Each end of a polyurethane dust strip, 18 mm wide and 1 mm thick, must be held to a moving carriage while the strip is stretched by 1 %. The strip lies 13 mm onto a flat bed at the carriage's end; behind the bed a ledge 0.8 mm higher continues for 3.25 mm to a wall, and an M3 thread stands 6 mm from the carriage's end, where the strip is punched. The clamp travels through a slot 15.5 mm wide, under a load plate 5.2 mm above the bed. A year's production takes 2,400, and the strips are replaced in service.

The clamp works as a small lever: its heel rests on the ledge and its toe presses the strip. Since the ledge is 0.8 mm high and the strip 1 mm thick, a level clamp squeezes the strip by 0.2 mm.

- **Length:** 16 mm, the whole bed plus 3 mm of heel.
- **Width:** 13 mm, which leaves 1.25 mm each side in the slot.
- **Hole:** 10 mm from the heel and 6 mm from the toe, so most of the force falls on the strip. The screw through the punched hole also keeps the strip from slipping out.
- **Thickness:** 2.5 mm takes a countersunk M3 head and stays 1.9 mm below the load plate.

It is laser-cut from 304 stainless sheet, with 1 mm corners, and tumbled so that the toe's edge does not cut the strip.

CAD program (CadQuery, mm):

```python
"""Strip clamp."""

import cadquery as cq

CLEAR = {3: 3.4, 4: 4.5, 5: 5.5}
SINK_D = 6.72  # head of ISO 10642 M3
SHEET_T, SHEET_R = 2.5, 1  # thickness and corner radius
CLAMP_L = 16
CLAMP_W = 13
CLAMP_HEEL = 10

# The clamp's outline about its screw; its toe points along x.
plate = (
    cq.Workplane("XY")
    .moveTo(CLAMP_L / 2 - CLAMP_HEEL, 0)
    .rect(CLAMP_L, CLAMP_W)
    .extrude(SHEET_T)
    .edges("|Z")
    .fillet(SHEET_R)
    .faces(">Z")
    .workplane(origin=(0, 0, SHEET_T))
    .cskHole(CLEAR[3], SINK_D, 90)
)

result = plate
```
